A conveyor station stands on a welded steel frame. At each end, two upright legs need tying together at top and bottom: four ties a station, 480 a year.

The legs' inner faces are 556 mm apart, and each leg is 30 mm deep along the conveyor. End panels lie flat across the legs, so a tie may not stand out beyond them. The upper ties carry a drip pan and the lower ones a sheet floor. Either is held by M4 screws 200 mm to each side of the middle, driven from outside the cabinet's space, where nobody can hold a nut.

A pan full of spilt liquid puts about 50 N on each tie. The frame is powder-coated after welding and stands indoors.

Fifty newtons is almost nothing, so the leg decides the section. Square steel tube of 30 x 30 x 2 mm is as deep as the leg, and its faces come flush for the end panels. The stress from the pan is 50 × 556/8 / 1,865 mm³, under 2 MPa. What the closed section really gives is a stiff welded corner.

The tube is S235, like any frame to be welded, and is sawn square to 556 mm so that it sets the legs' distance in the jig.

One wall has two 6 mm holes at ±200 mm for M4 rivet nuts. A 2 mm wall is too thin to tap for M4, and the inside cannot be reached for a loose nut. All four ties are alike; the lower ones are turned over so that their nuts face down. The threads are plugged for coating.

The part in build123d (millimetres):

```python
"""Cross tube."""

from build123d import *

TUBE = 30
LEG = 50
TUBE_WALL = 2
TUBE_R = 3
LEG_Y = 303
CROSS_NUT_Y = 200
RIVET_NUT = (6, 10)
Z = Vector(0, 0, 1)
SIDES = (1, -1)
HIGH = (Align.CENTER, Align.CENTER, Align.MAX)


def holes(d, depth, way, points, sunk=0):
    """Holes that enter at the points from the side of way; sunk is the size of a countersink."""
    with Locations(*[Plane(Vector(p), z_dir=way) for p in points]):
        Cylinder(d / 2, depth, align=HIGH, mode=Mode.SUBTRACT)
        if sunk:
            Cone(d / 2, sunk / 2, (sunk - d) / 2, align=HIGH, mode=Mode.SUBTRACT)


def tube(w, h, length):
    """Rectangular steel tube along x, w wide and h high."""
    with BuildPart() as part:
        with BuildSketch(Plane.YZ):
            RectangleRounded(w, h, TUBE_R)
            RectangleRounded(w - 2 * TUBE_WALL, h - 2 * TUBE_WALL, TUBE_R - TUBE_WALL, mode=Mode.SUBTRACT)
        extrude(amount=length / 2, both=True)
    return part.part


CROSS_L = 2 * LEG_Y - LEG

with BuildPart() as part:
    add(tube(TUBE, TUBE, CROSS_L))
    holes(RIVET_NUT[0], TUBE_WALL, Z, [(s * CROSS_NUT_Y, 0, TUBE / 2) for s in SIDES])

result = part.part
```
